This 49-tooth wheel takes the second mesh of a servo's gear train, and has to reach down around a fixed post to do so. Take z = 0 at the underside of its teeth.

- The post inside, on the wheel's axis: 7.4 mm across up to z = 2.3, then 3.5 across up to z = 4.2.
- Driving pinion, 9.0 mm away: brass, 11 teeth, module 0.3, 20°, shift +0.4, from z = -0.35 to 1.65.
- On that same line, a 6.7 mm pinion turns from z = 1.7 upward, and a 14.6 mm wheel from z = 6.4.
- The wheel drives a steel pinion on its own axis. That pinion's stub runs from z = 4.3 to 6.0 and has ten teeth, module 0.4, 25°, shift +0.2, turned down to 4.1 mm. Full teeth begin above it.

Stall torque is 0.09 N·m, at up to 730 rpm, greased. 30,000 a year.

The teeth are low and the stub is high, with a post between, so the wheel becomes a hat: toothed rim, thin skirt and crown.

The hollow is 8 mm across and 4.4 deep, which clears the post by 0.3 mm at the side and 0.2 above. A skirt 9.7 mm outside leaves 0.85 mm of wall and passes the neighbouring pinion with 0.8 mm to spare. The rim is 1.3 mm thick, so it stays 0.4 mm below that pinion.

The tooth force is only 0.09 / 0.00735 = 12 N, which allows this short face. C360 brass turns cleanly at such thin walls.

The crown is 1.6 mm thick and has a splined hole, 0.03 mm under the stub. Flanks carry the torque, not friction alone. The hole is broached first and the teeth are then hobbed on it, so they run true to the pinion. A profile shift of -0.4 balances the mating pinion's and keeps the 9.0 mm centre distance.

CAD program (build123d, mm):

```python
"""Hat wheel."""

import math
from build123d import *

TURRET_TOP = 30.6
SLOW_THIN = 0.015
FAST_THIN = 0.025
HAT_WHEEL = (0.3, 49, -0.4, FAST_THIN, 20)
SECOND_PINION = (0.4, 10, 0.2, SLOW_THIN, 25)
EDGE = 0.1
LIFT = 0.1
STUB_GRIP = 0.03
SECOND_Z = TURRET_TOP + LIFT
SECOND_STUB_D = 4.1
SECOND_STUB_L = 1.7
HAT_Z, HAT_RIM_T, HAT_D, HAT_BORE, HAT_CROWN_T = 26.4, 1.3, 9.7, 8, 1.6
HAT_H = SECOND_Z + SECOND_STUB_L - HAT_Z


def level(z):
    return Plane.XY.offset(z)


def tip_d(gear):
    module, teeth, shift, *_ = gear
    return module * (teeth + 2 + 2 * shift)


def root_d(gear):
    module, teeth, shift, *_ = gear
    return module * (teeth - 2.5 + 2 * shift)


def polar(r, degrees):
    return r * math.cos(math.radians(degrees)), r * math.sin(math.radians(degrees))


def gear_outline(gear, outside=None, root=None):
    """Involute teeth with round roots, the first on +x; outside cuts their tips down."""
    module, teeth, shift, thin, pressure_angle = gear
    alpha, pitch_r = math.radians(pressure_angle), module * teeth / 2
    base_r, root_r, tip_r = pitch_r * math.cos(alpha), (root or root_d(gear)) / 2, (outside or tip_d(gear)) / 2
    thickness = module * (math.pi / 2 + 2 * shift * math.tan(alpha)) - thin
    start_r = max(base_r, root_r + 0.3 * module)

    def spot(r, tooth, side):
        roll = math.acos(min(base_r / r, 1))
        half = thickness / (2 * pitch_r) + math.tan(alpha) - alpha - math.tan(roll) + roll
        return polar(r, 360 * tooth / teeth + side * math.degrees(half))

    with BuildLine(mode=Mode.PRIVATE) as tooth:
        for side in (-1, 1):
            ThreePointArc(*[spot(r, 0, side) for r in (start_r, (start_r + tip_r) / 2, tip_r)])
        ThreePointArc(*[spot(tip_r, 0, side) for side in (-1, 0, 1)])
        ThreePointArc(spot(start_r, 0, 1), spot(root_r, 0.5, 0), spot(start_r, 1, -1))
    outline = Face(Wire([edge.rotate(Axis.Z, 360 * k / teeth) for k in range(teeth) for edge in tooth.edges()]))
    return outline if outline.normal_at().Z > 0 else -outline


def tooth_spaces(gear):
    """What the hob takes from a blank."""
    return Face(Wire.make_circle(tip_d(gear)), [gear_outline(gear, tip_d(gear) + 0.02).outer_wire()])


def stub_hole(gear, stub_d, grip=STUB_GRIP):
    """The splined hole by which a wheel is pressed onto its pinion."""
    return gear_outline((*gear[:3], gear[3] + grip / 2, gear[4]), outside=stub_d - grip, root=root_d(gear) - grip)


tip, ceiling = tip_d(HAT_WHEEL) / 2, HAT_H - HAT_CROWN_T
with BuildPart() as wheel:
    with BuildSketch(Plane.XZ):
        Polygon((0, ceiling), (HAT_BORE / 2, ceiling), (HAT_BORE / 2, 2 * EDGE), (HAT_BORE / 2 + 2 * EDGE, 0), (tip - EDGE, 0), (tip, EDGE), (tip, HAT_RIM_T - EDGE),
                (tip - EDGE, HAT_RIM_T), (HAT_D / 2, HAT_RIM_T), (HAT_D / 2, HAT_H - 3 * EDGE), (HAT_D / 2 - 3 * EDGE, HAT_H), (0, HAT_H), align=None)
    revolve(axis=Axis.Z)
    extrude(tooth_spaces(HAT_WHEEL), HAT_RIM_T, mode=Mode.SUBTRACT)
    with BuildSketch(level(HAT_H)):
        add(stub_hole(SECOND_PINION, SECOND_STUB_D))
    extrude(amount=-HAT_CROWN_T, mode=Mode.SUBTRACT)

result = wheel.part
```
